The nose plate is the bottom piece of a compressed-air suction gripper: it carries the cup on a male M20 x 1 thread, 3 mm long, and its flat top closes a 5 bar ring chamber (16 to 20 mm diameter) and forms one wall of the 0.06 mm slit inside it. From the bore axis and that top face, X toward the gripper's arm, the body above has a 33 mm H7 recess 1.1 mm deep, M3 threads at X ±12.3, Y ±7.1, a 2.5 mm dowel reaching 3 mm down at X 9, Y -10, and a 1 mm blow-off hole at X 13.8, whose air must sweep the inlet crosswise. A 1.5 mm jet also crosses the face at X 2.1, leaning 35° toward -X, and must leave freely; allow for 300 N upward, 25 mm width at most, drills that reach 12 diameters, and 1,500 a year.

The top face decides the slit, so it has to be flat and bare, and the piece is turned from 6061-T6 bar in two chuckings, then milled to 25 mm width. A 32.96 mm register centres it. The rim lies 1.2 mm down, 0.1 mm clear of the body's skirt, so only the top bears.

The ring seal's groove is 0.8 mm deep for 1 mm cord, with its outer wall at 22.5 mm, where the pressure pushes the ring. A pocket at X 13.8 seals the blow-off air.

From that pocket a 1 mm riser slants under the groove into a cross drilling. I drill this from the -X end, across the bore: its plugged entry then never bears 5 bar. It is 27 mm deep, so 2.25 mm wide.

The slanting jet reaches the nose's end 5.3 mm off the axis, its edge at 6.2 mm. A 13 mm bore lets it out. The screw holes are countersunk from below.

The model, in CadQuery:

```python
"""Nose plate. Carries the cup, and its top is the flat face of the slit.

Origin: on the bore, in the rim's lower face, 6 mm below the top face; Z points up."""

from math import cos, radians, sin, tan
import cadquery as cq

STACK_D = 36
WIDTH = 25
EDGE = 0.3  # edge break and lead-in
PILOT_PLAY = 0.04  # every pilot is this much under its H7 bore
NOSE_D = 20
THREAD_CHAMFER = 0.7
SCREW_CIRCLE_D, SCREW_ANGLE = 28.5, 30
SCREW_CLEAR_D, SCREW_SINK_D = 3.4, 7.2
SCREW_X = SCREW_CIRCLE_D / 2 * cos(radians(SCREW_ANGLE))
SCREW_Y = SCREW_CIRCLE_D / 2 * sin(radians(SCREW_ANGLE))
SCREWS = [(SCREW_X, SCREW_Y), (-SCREW_X, SCREW_Y), (-SCREW_X, -SCREW_Y), (SCREW_X, -SCREW_Y)]
DOWEL_X, DOWEL_Y = 9, 10  # the dowel lies at -Y
DOWEL_CLEAR_D = 2.6
DOWEL_HOLE_L, DOWEL_MOUTH_D = 3.6, 3.2
CORD = 1
GLAND_DEPTH = 0.8
FACE_SEAL_D = 20.5
PLATE_L, PLATE_T = 35, 6
REGISTER_D, REGISTER_H = 33, 1.2
LEDGE_EDGE = 0.2
NOSE_L, NOSE_THREAD_L, NOSE_RELIEF_D = 4.5, 3, 18.6
INLET_D, INLET_FLARE_R = 13, 1.5
FACE_GROOVE_W = 1.5
FACE_GROOVE_D = FACE_SEAL_D + 2 * CORD  # outer wall, which the air presses the ring against
JET_Z = 2  # cross jet
JET_D, JET_L = 2.25, 27  # since a drill reaches 12 diameters
JET_POINT = JET_D / 2 / tan(radians(59))  # the drill's point
BALL_D = 2.381  # 3/32 inch
BALL_SEAT_D, BALL_SEAT_L = BALL_D - 0.03, 1.85  # reamed tight; the ball stops on its step
BALL_MOUTH_D = 2.6
RISER_D, RISER_X = 1, 13.8  # meters the cross jet to about 40 l/min at 5 bar
RISER_POCKET_D = 4.1
RISER_ANGLE, RISER_L = 50, 5.5  # from the pocket's floor, under the face seal, into the end of the cross jet
NOSE_TIP = [(NOSE_D - 2 * THREAD_CHAMFER, -NOSE_L), (NOSE_D, THREAD_CHAMFER - NOSE_L)]
NOSE_RELIEF = [(NOSE_D, NOSE_THREAD_L - NOSE_L), (NOSE_RELIEF_D, NOSE_THREAD_L - NOSE_L), (NOSE_RELIEF_D, 0)]


def turned(contour):
    """The solid revolved about Z from a closed list of (diameter, z)."""
    points = [(d / 2, z) for d, z in contour]
    return cq.Workplane("XZ").polyline(points).close().revolve(360, (0, 0, 0), (0, 1, 0))


# Rim, centring register and flats
plate = (
    cq.Workplane("XY")
    .circle(STACK_D / 2)
    .extrude(PLATE_T)
    .intersect(cq.Workplane("XY").box(PLATE_L, WIDTH, PLATE_T, centered=(True, True, False)))
)
plate = plate.faces("<Z").edges().chamfer(EDGE)
plate = plate.faces(">Z").edges("|X").chamfer(EDGE)
register, rim_top = REGISTER_D - PILOT_PLAY, PLATE_T - REGISTER_H
step = [
    (register - 2 * EDGE, PLATE_T),
    (register, PLATE_T - EDGE),
    (register, rim_top),
    (STACK_D - 2 * EDGE, rim_top),
    (STACK_D + 2 * EDGE, rim_top - 2 * EDGE),
    (STACK_D + 2 * EDGE, PLATE_T),
]
plate = plate.cut(turned(step))

# Edge break on the ledge that stands out beyond the body at each end
plate = plate.cut(
    cq.Workplane("XZ", origin=(0, WIDTH / 2, 0))
    .pushPoints([(PLATE_L / 2, rim_top), (-PLATE_L / 2, rim_top)])
    .polygon(4, 2 * LEDGE_EDGE)
    .extrude(WIDTH)
)

# Threaded nose and flared inlet
top = cq.Workplane("XY", origin=(0, 0, PLATE_T))
plate = plate.union(turned([(0, -NOSE_L), *NOSE_TIP, *NOSE_RELIEF, (0, 0)]))
plate = plate.copyWorkplane(top).pushPoints([(0, 0)]).hole(INLET_D)
plate = plate.faces("<Z").edges(cq.selectors.RadiusNthSelector(0)).fillet(INLET_FLARE_R)
plate = plate.faces(">Z").edges(cq.selectors.RadiusNthSelector(0)).chamfer(EDGE)

# Countersunk screw holes
underside = cq.Workplane(cq.Plane(origin=(0, 0, 0), xDir=(1, 0, 0), normal=(0, 0, -1)))
plate = plate.copyWorkplane(underside).pushPoints(SCREWS).cskHole(SCREW_CLEAR_D, SCREW_SINK_D, 90)

# Groove for the face seal round the chamber
plate = plate.cut(
    cq.Workplane("XY", origin=(0, 0, PLATE_T))
    .circle(FACE_GROOVE_D / 2)
    .circle(FACE_GROOVE_D / 2 - FACE_GROOVE_W)
    .extrude(-GLAND_DEPTH)
)

# Cross jet: one drilling from the -X end, across the inlet and on to the riser.
# The ball closes the drill's way in; on this side it never bears the blow-off's 5 bar.
jet = [
    (0, 0),
    (0, BALL_MOUTH_D / 2),
    ((BALL_MOUTH_D - BALL_SEAT_D) / 2, BALL_SEAT_D / 2),
    (BALL_SEAT_L, BALL_SEAT_D / 2),
    (BALL_SEAT_L, JET_D / 2),
    (JET_L, JET_D / 2),
    (JET_L + JET_POINT, 0),
]
plate = plate.cut(
    cq.Workplane("XY", origin=(-PLATE_L / 2, 0, JET_Z))
    .polyline(jet)
    .close()
    .revolve(360, (0, 0, 0), (1, 0, 0))
)

# Riser with the pocket for its seal
pocket_floor = cq.Workplane("XY", origin=(RISER_X, 0, PLATE_T - GLAND_DEPTH))
plate = plate.cut(pocket_floor.circle(RISER_POCKET_D / 2).extrude(GLAND_DEPTH))
plate = plate.cut(
    cq.Workplane("XY", origin=(RISER_X, 0, PLATE_T - GLAND_DEPTH))
    .transformed(rotate=(0, RISER_ANGLE, 0))
    .workplane(offset=-RISER_L)
    .circle(RISER_D / 2)
    .extrude(2 * RISER_L)
)

# Hole for the dowel
plate = (
    plate.copyWorkplane(top)
    .pushPoints([(DOWEL_X, -DOWEL_Y)])
    .cskHole(DOWEL_CLEAR_D, DOWEL_MOUTH_D, 90, depth=DOWEL_HOLE_L)
)

result = plate
```
